The standing deck of a ride-on machine is carried by ten joists that stick out forward like a comb. This part joins their free ends and forms the deck's front edge.

- From the deck's centre line the joists lie at 100, 300, 500, 700 and 880 mm on both sides. Each is 40 wide and 35 high, and reaches 685 mm from its root.
- A joist's tip gives 1 mm for each 96 N and may carry 1,000 N.
- A laden worker of 135 kg may step on the edge anywhere.
- Grating 4 mm thick lies on the joists and must rest on this part at the same level.
- The finished deck is 1,800 mm wide, including a 2 mm closing plate at each end.
- Needed: 24 a year, painted with the deck.

One worker weighs 1,325 N, more than a single joist may carry, so this bar must spread the load as well as close the edge.

I use 40 × 35 × 2 tube in S235, sawn to 1,796 so that the end plates bring it to 1,800. With 35 mm of height its top is level with the joists, and their ends meet a face of equal height. That face is flat for 27 mm; above and below, the weld fills the 4 mm rounds of the corners, and is dressed flush on top for the grating. Treated as a beam on springs, it leaves about 260 N on a joist under a worker in mid-deck. At a corner, with neighbours on one side only, the end joist takes roughly 700 N, still under 1,000.

The bar itself bends with about 198 N·m in mid-deck: 198,000 / 2,890 mm³ = 69 MPa, well within S235. A flat strip on edge would be weak against kicks and would give the grating little to rest on.

CAD program (FreeCAD, mm):

```python
"""Toe bar. It runs along X from one end, with Z up; the deck's centre line lies at x = 898."""

import FreeCAD as App
import Part
from FreeCAD import Vector

CORNER = 2  # a tube's corner radius, in walls
HALF = 900
DECK_T = 2
JOIST = (40, 35, 2)
size = JOIST
length = 2 * (HALF - DECK_T)

w, h, wall = size


def rounded_bar(width, height, radius):
    bar = Part.makeBox(length, width, height, Vector(0, -width / 2, -height / 2))
    return bar.makeFillet(radius, [e for e in bar.Edges if e.BoundBox.XLength > length / 2])


outer = rounded_bar(w, h, CORNER * wall)
inner = rounded_bar(w - 2 * wall, h - 2 * wall, (CORNER - 1) * wall)

result = outer.cut(inner)
Part.show(result)
```
